This is the level bottom member on one side of a portable cable guide that hangs from a duct. It ties the foot of an upright to the low end of a curved side plate.

Datum: the outer bottom corner of the frame. Lengths run away from the duct, heights up, widths outward from the frame's inner side face.

- Upright: 35 x 35 x 5 angle with its back at length 0, its web on the inner side face and its flange outward. The two meet on a 45 degree line from the datum.
- Side plate: lies flat against the inner side face, from length 389 to 431 at height 0, and rises from there.
- Cross member: 35 x 35 angle that butts on the inner side face from length 145 to 180, heights 0 to 35.
- Nothing may stand inside the inner side face. Outward there is 37 mm.
- Thrust toward the upright: 1.9 kN, 2.9 kN in overload.
- Mud and wet.
- 1,000 a year.

The thrust is small: 2.9 kN on 325 mm² of angle is 9 MPa. The joints settle the section. A 35 x 35 x 5 angle in S355 matches the upright, so one 45 degree saw cut gives a mitre that closes all round for welding.

The web stands on the inner side face and gives the side plate and the cross member a flat surface 35 mm high to be welded to. The flange lies flat along the bottom and points outward, which keeps the inside clear.

The leg is 432 mm long, 1 mm past the side plate's outer edge, so the whole width of the plate is backed. The far end is sawn square. There are no holes, so sawing is the only cutting. The zinc coat goes on after welding, when the joints are covered too.

The model, in CadQuery:

```python
"""Front base leg."""

import cadquery as cq

ANGLE, ANGLE_T = 35, 5  # wall
BASE_L = 432


def angle_bar(length, way):
    """Angle that runs from the origin along way * x, with its flat flange toward +y and its web toward +z."""
    return (
        cq.Workplane("YZ")
        .polyline([
            (0, 0),
            (ANGLE, 0),
            (ANGLE, ANGLE_T),
            (ANGLE_T, ANGLE_T),
            (ANGLE_T, ANGLE),
            (0, ANGLE),
        ])
        .close()
        .extrude(way * length)
    )


length = BASE_L
way = 1

mitre = (
    cq.Workplane("XZ")
    .polyline([(0, 0), (way * ANGLE, ANGLE), (0, ANGLE)])
    .close()
    .extrude(-ANGLE)
)
mitred = angle_bar(length, way).cut(mitre)

result = mitred
```
